- Outer cover for the front of an underwater scooter. Water fills it, so it bears knocks but no pressure.
- Datum: axis and the end face of the Ø60 tube behind it, z 0. It must not touch that face. A flat strip 12 wide runs along the tube at x 30.
- Inside: a sealed bulkhead, Ø55.1 up to z 2. Round the controller's four pins a pad on it rises to z 2.8, from radius 20 to 24.8.
- Front: a light ring, bonded in, face at z 20; flange Ø40.3 × 1.8, skirt Ø37.4 down to z 12.
- Controller's bay on the +x side: a dovetail 17.5 wide, its floor at z 4.5, its back at radius 21.3. The controller's latches catch at z 8.5, between x 20 and 23. Four Ø1.2 pins rise at radius 22.4, at ±4° and ±12°.
- Lock slider on the −y side: knob 9 × 5.6 at z 11.1, swinging 23° in all; the cover stops it at both ends. Its face tapers from radius 27.1 at z 2.9 to 22.2 at z 15.8.
- Sea water, sun; 20,000 a year.

With no pressure to hold, this is a thin shell for knocks and looks: PC-ABS, tough and easily bonded to the light ring.

The outside curves from 60 mm at the tube to about 46 mm near the front. The inside is a plain cone, 0.2 mm outside the slider's face, so the slider is guided all along its swing. The lower edge starts at z 0.2, which keeps the shell off the tube.

The slider's slot is 19.6 × 6.2 mm. The knob's 9 mm and its travel of about 10.6 mm fill that length, so the slot's ends are the stops. A border sunk 0.6 mm surrounds it. The slot faces sideways and needs a slide in the mould.

The dovetail bay opens toward the front and is moulded with draft. Its walls are 1.6 mm thick, with a window in each side for the latches and four 1.6 mm holes in the floor for the pins. The hole for the light ring thins the top 1.8 mm of the bay's back to 0.7 mm. Each window is drawn 3 mm wide at z 2, but draft narrows it to 2.1 mm at z 8.5, between x 20.45 and 22.55. That misses the brief: latches that fill x 20 to 23 won't go in. The windows must be drawn from x 19.5 to 23.5 at z 2, which leaves x 19.95 to 23.05 open at z 8.5. The light ring drops into a stepped hole, whose ledge it holds down.

The model, in build123d:

```python
"""Nose. The black shell. Water gets under it; the bulkhead inside seals the hull."""

import math
from build123d import *

HULL_R = 30
NECK_W = 12
NOSE_H, NOSE_TOP_R, NOSE_ARC = 20, 22.8, 54
NOSE_SEAM = 0.2  # the shell stays clear of the hull's end, so that only the bulkhead seats
NOSE_INSIDE = ((27.6, 2), (22.1, 16.6))
RING_R = 20.3
RING_T = 1.8
RING_SKIRT_R = 18.7
SLOT_L, SLOT_H, SLOT_Z, SLOT_BORDER = 19.6, 6.2, 11.1, 0.6
NOTCH_W, NOTCH_Z, NOTCH_R, NOTCH_WALL = 17.5, 4.5, 21.3, 1.6
BAY_LATCH_X, BAY_LATCH_Z = (20, 23), 8.5  # windows for the plug's two latches
CONTACT_R, CONTACTS = 22.4, (-12, -4, 4, 12)
DECK_TOP = 2


def polar(r, angle):
    return r * math.cos(math.radians(angle)), r * math.sin(math.radians(angle))


def circle_of(r, angles, z=0):
    """Places on a bolt circle."""
    return [(*polar(r, a), z) for a in angles]


def outline(points, plane=Plane.XZ):
    """A closed sketch. A point's third number is the radius of the arc that leads to it, clockwise if positive."""
    with BuildSketch(plane) as sketch:
        with BuildLine():
            for a, b in zip(points, points[1:] + points[:1]):
                if len(b) > 2:
                    RadiusArc(a[:2], b[:2], b[2])
                else:
                    Line(a[:2], b[:2])
        make_face()
    return sketch.sketch


NOSE_OUTSIDE = [(HULL_R, NOSE_SEAM), (HULL_R - 0.03, NOSE_SEAM + 0.9), (NOSE_TOP_R + 0.4, NOSE_H - 1.1, -NOSE_ARC), (NOSE_TOP_R - 1.4, NOSE_H, -2)]
NOSE_ROOM = [(NOSE_INSIDE[0][0] + 0.4, NOSE_SEAM), (NOSE_INSIDE[0][0] + 0.05, NOSE_SEAM + 0.4), *NOSE_INSIDE]


def slider_window(reach=HULL_R + 1):
    """The slot, which points to -y. A narrow border is sunk round it."""
    with BuildPart() as skin:
        revolve(outline([(0, 0), (HULL_R - SLOT_BORDER, 0), (NOSE_TOP_R + 0.4 - SLOT_BORDER, NOSE_H - 1.1, -NOSE_ARC), (0, NOSE_H - 1.1)]), Axis.Z)
    with BuildPart() as window:
        with BuildSketch(Plane.XZ.offset(RING_R)):
            with Locations((0, SLOT_Z)):
                SlotOverall(SLOT_L + 2 * SLOT_BORDER, SLOT_H + 2 * SLOT_BORDER)
        extrude(amount=reach - RING_R, taper=-1)
        add(skin.part, mode=Mode.SUBTRACT)
        with BuildSketch(Plane.XZ.offset(RING_R - 0.5)):
            with Locations((0, SLOT_Z)):
                SlotOverall(SLOT_L - 0.1, SLOT_H - 0.1)
        extrude(amount=HULL_R - RING_R, taper=-0.7)
    return window.part


def notch_plan(grow):
    """The dovetail bay for the controller's plug, seen from the nose."""
    r, y = NOTCH_R - grow, NOTCH_W / 2 + grow
    x = math.sqrt(r * r - y * y)
    return [(x, -y), (HULL_R + 2, 0.8 - y), (HULL_R + 2, y - 0.8), (x, y), (r, 0, r), (x, -y, r)]


def notch_body(grow, z0, z1):
    """The bay, widening upward by its draft."""
    with BuildPart() as bay:
        loft([outline(notch_plan(g)[-1:] + notch_plan(g)[1:-1], Plane.XY.offset(z)) for g, z in ((grow, z0), (grow + 0.2, z1))], ruled=True)
    return bay.part


def nose_room():
    with BuildPart() as walls:
        add(notch_body(NOTCH_WALL, NOTCH_Z - NOTCH_WALL, NOSE_H))
        # a window in each side wall, open below; the plug's latches catch under its top and bear on its outer edge
        with BuildSketch(Plane.XY.offset(DECK_TOP)):
            with Locations(*[(sum(BAY_LATCH_X) / 2, side * (NOTCH_W / 2 + 1.2)) for side in (1, -1)]):
                Rectangle(BAY_LATCH_X[1] - BAY_LATCH_X[0], 4)
        extrude(amount=BAY_LATCH_Z - DECK_TOP, taper=4, mode=Mode.SUBTRACT)
    with BuildPart() as room:
        revolve(outline([(0, NOSE_SEAM), *NOSE_ROOM, (0, NOSE_INSIDE[1][1])]), Axis.Z)
        add(walls.part, mode=Mode.SUBTRACT)
    return room.part


with BuildPart() as nose:
    revolve(outline([(0, NOSE_SEAM), *NOSE_OUTSIDE, (RING_R + 0.1, NOSE_H), (RING_R + 0.05, NOSE_H - RING_T), (RING_SKIRT_R + 0.23, NOSE_H - RING_T),
                     (RING_SKIRT_R + 0.2, NOSE_INSIDE[1][1]), (0, NOSE_INSIDE[1][1])]), Axis.Z)
    # the hull's flat strip runs out under the bay
    extrude(outline([(HULL_R - 1.8, NOSE_SEAM), (HULL_R, NOSE_SEAM), (HULL_R - 1.8, NOTCH_Z)]), NECK_W / 2, both=True)
    add(nose_room(), mode=Mode.SUBTRACT)
    add(notch_body(0, NOTCH_Z, NOSE_H + 1), mode=Mode.SUBTRACT)
    add(slider_window(), mode=Mode.SUBTRACT)
    with Locations(*circle_of(CONTACT_R, CONTACTS, NOTCH_Z)):
        Hole(0.8, NOTCH_WALL)

result = nose.part
```
